Where the second arm section of a demolition robot hinges on the first, the bearings need a housing in the second section.

- The second section's side plates are 10 mm steel, with outer faces 128 mm apart. They are cut to suit the housing and joined to it.
- It turns between the first section's fork plates, 136 mm apart inside. A bronze thrust washer, 2 mm nominal, goes at each end with 0.25 mm of play.
- The pin is 35 mm, in two bronze bushes of 42 mm outside diameter and 35 mm length, each behind a 4 mm dust seal of the same diameter.
- Thrust washers: 60 mm outside diameter.
- Radial load about 60 kN, slow swinging, with shock from the breaker.
- Grease reaches the bushes from the pin.

We need 60 a year.

Two separate housings could end up out of line after welding. One tube right through keeps both bushes in a single bore, which can be finished after welding, and it also ties the side plates together. I turn it from S355 because it has to be welded.

The length follows from the fork: 136 mm less 2.25 mm at each end gives 131.5. The tube then stands 1.75 mm proud of each side plate, so the washers run on the tube and not on the plates.

The bore is 42 mm throughout. Seals and bushes fill 39 mm from each end, and the 53.5 mm between them is a store for grease.

With an outside diameter of 60 mm the wall is 9 mm, stiff enough to hold the press fit under 30 kN a bush. It also matches the washers, which then bear across the tube's whole end face.

The part in build123d (millimetres):

```python
"""Shoulder tube."""

from build123d import *

PLATE = 10
TUBE_D = 60
BUSH_D = 42
FORK_GAP, THRUST_T, THRUST_PLAY = 4, 2, 0.25
THRUST_ROOM = THRUST_T + THRUST_PLAY
FORE_IN = 40
MIDDLE_IN, FIRST_IN, CHEEK_IN = (FORE_IN + k * (PLATE + FORK_GAP) for k in (1, 2, 3))


def turned(*profile, mode=Mode.ADD):
    """Revolves (diameter, z) corners about Z."""
    with BuildSketch(Plane.XZ) as half:
        Polygon(*[(d / 2, z) for d, z in profile], align=None)
    return revolve(half.sketch, Axis.Z, mode=mode)


def sleeve(bore, d, z0, z1, edge=0.5):
    turned((bore + 2 * edge, z0), (d - 2 * edge, z0), (d, z0 + edge), (d, z1 - edge), (d - 2 * edge, z1), (bore + 2 * edge, z1), (bore, z1 - edge),
           (bore, z0 + edge))


bore = BUSH_D
d = TUBE_D
length = 2 * (FIRST_IN - THRUST_ROOM)
edge = 0.5

with BuildPart() as piece:
    sleeve(bore, d, 0, length, edge)

result = piece.part
```
